Four of these, one along each side, carry a square glass window in the stainless lid of a light box; 1,200 are needed a year. Take the glass's centre and top face as datum. The glass is 212 x 212 x 4 mm, flush with the lid, and sits on a 3 mm bed of silicone. The lid's opening ends 108 mm from the centre, its underside is 1.2 mm down, and the box's wall stands 123.8 mm out. Gels up to 200 mm square must be lit from below without a shadow. A hand pressing on one edge, with the glass's weight, puts up to 25 N on a single support, and buffer can reach it if the joint fails.

The support has to hang from the lid's underside and pass below the glass, so it is a stepped strip: a flange under the lid, a short drop and a tread. Stainless 304, 1.21 mm thick, spot-welds to the lid and stands buffer.

The tread's top is 7 mm down, the glass's 4 plus the bed's 3. It reaches in to 102 mm, which puts 4 mm under the glass and leaves 204 mm clear for light. The drop lines up with the opening's edge, so silicone fills a plain-sided joint. The flange ends at 123 mm, just inside the box's wall.

The step is too short to bend one corner after the other, so both are formed in one stroke. Length is 200 mm: at the corners each strip then misses its neighbour's tread by 2 mm.

With 25 N about 11 mm from the welds, the stress is 25 x 11 / (200 x 1.21² / 6) = 6 MPa.

CAD program (CadQuery, mm):

```python
"""Window ledge. Spot-welded under the cover, it steps down to carry one edge of the glass."""

import cadquery as cq

T = 1.21
WINDOW, WINDOW_T, WINDOW_CLEAR, JOINT, BED = 212, 4, 204, 2, 3  # flush with the cover; silicone round and under it
OPENING = WINDOW + 2 * JOINT
LEDGE_L, LEDGE_REACH = 200, 123

# upper faces of the two flanges, and the face of the step towards the window
top, low, step = -T, -WINDOW_T - BED, OPENING / 2


def bend(y, z):
    """Selects the edge along x through (y, z)."""
    return cq.selectors.NearestToPointSelector((0, y, z))


result = (
    cq.Workplane("YZ")
    .polyline(
        [
            (WINDOW_CLEAR / 2, low - T),
            (step + T, low - T),
            (step + T, top - T),
            (LEDGE_REACH, top - T),
            (LEDGE_REACH, top),
            (step, top),
            (step, low),
            (WINDOW_CLEAR / 2, low),
        ]
    )
    .close()
    .extrude(LEDGE_L / 2, both=True)
    # inside of the bends
    .edges(bend(step, low) + bend(step + T, top - T))
    .fillet(T)
    # outside of the bends
    .edges(bend(step + T, low - T) + bend(step, top))
    .fillet(2 * T)
)
```
